This part carries a drone's autopilot on rubber dampers, so that the rotors' vibration doesn't reach its gyroscopes.

- The autopilot is 44 x 84 x 13 mm and weighs 33 g. It is held by double-sided tape, centred, with its long side along y.
- Four dampers at (±29, ±36) mm from the centre; necks 6 mm in diameter, grooves 2 mm wide.
- Two 2.5 mm leads rise vertically past the tray at (±34, 0) to the autopilot's top. They mustn't touch the tray, or they would bypass the dampers.
- Load: about 3 N in a hard landing.
- 40 a year, under a dome in the sun.

The dampers' grooves call for a 2 mm sheet, and the load is next to nothing. ABS cut on a router does it, with no tooling of its own: a 3 mm cutter gets into every hole and corner. A laser would melt the edges, and ABS gives off hydrogen cyanide as it burns.

A rectangle of 72 x 86 mm, with its corners rounded by 7 mm, puts 4 mm of plastic outside each 6 mm damper hole. A plain rectangle would lie in the way of the two leads at x = ±34. I cut a bay into each long side, 54 mm long and in to x = 22, so the waist is just as wide as the autopilot and the leads pass 11 mm clear of it.

A 22 x 54 mm opening in the middle takes out weight. The frame that is left, with 11 mm rails and 16 mm ends, still gives the tape about 2,500 mm² under the autopilot.

The model, in CadQuery:

```python
"""Autopilot tray."""

import cadquery as cq

DECK = 2
DAMPER_AT = (29, 36)
DAMPER_NECK = 6
PILOT = (44, 84, 13)


def corners(x, y):
    return [(i * x, j * y) for j in (-1, 1) for i in (-1, 1)]


notches = (
    cq.Workplane("XY")
    .rarray(PILOT[0] + 30, 1, 2, 1)
    .rect(30, 54)
    .extrude(DECK)
    .edges("|Z")
    .fillet(8)
)
window = cq.Workplane("XY").rect(22, 54).extrude(DECK).edges("|Z").fillet(8)

tray = (
    cq.Workplane("XY")
    .rect(2 * DAMPER_AT[0] + 14, 2 * DAMPER_AT[1] + 14)
    .extrude(DECK)
    .edges("|Z")
    .fillet(7)
    .cut(notches)
    .cut(window)
    .faces(">Z")
    .workplane(origin=(0, 0, DECK))
    .pushPoints(corners(*DAMPER_AT))
    .hole(DAMPER_NECK)
)

result = tray
```
